A servo motor's front ball bearing, 52 mm across, must be held on its shoulder when the shaft is pushed inwards with 343 N. Its outer ring offers a flat land from about 45 to 50 mm in diameter and stands 0.1 mm proud of the hub, which has four M3 threads on a 60 mm circle. Coil insulation stands all round from 71 mm diameter outwards, a spinning 66 mm ring begins 6 mm behind the bearing's face, and 20,000 motors are built a year.

A flat ring does this job, so I stamp it from DC01 sheet and zinc-plate it.

- The bore is 46. It covers nearly all of the outer ring's land and stays clear of the bearing's seal and inner ring.
- The outside is 68, which leaves 2.3 mm of metal beyond the screw holes and 1.5 a side to the coil insulation.
- The sheet is 2 thick. Each screw takes 86 N of the thrust at about 5 mm from the land; a strip only 10 wide would see 86 × 5 / 6.7 = 64 MPa, which mild steel carries easily.
- Plate and M3 pan heads together stand 4.4 high, inside the 6 mm before the spinning ring.
- Four 3.4 holes take the screws. Because the bearing stands proud, the plate clamps it before it can touch the hub.

The model, in CadQuery:

```python
"""Bearing retainer. It clamps the front bearing's outer ring on its shoulder, against thrust either way"""

import cadquery as cq

CLEARANCE = {3: 3.4, 4: 4.5, 6: 6.6}
RIBS = 8
RELIEF_D = 46
RETAINER_D = 68
RETAINER_T = 2
RETAINER_PCD = 60

result = (
    cq.Workplane("XY")
    .circle(RETAINER_D / 2)
    .circle(RELIEF_D / 2)
    .extrude(RETAINER_T)
    .faces(">Z")
    .workplane(origin=(0, 0, RETAINER_T))
    .polarArray(RETAINER_PCD / 2, 180 / RIBS, 360, RIBS // 2)
    .hole(CLEARANCE[3])
)
```
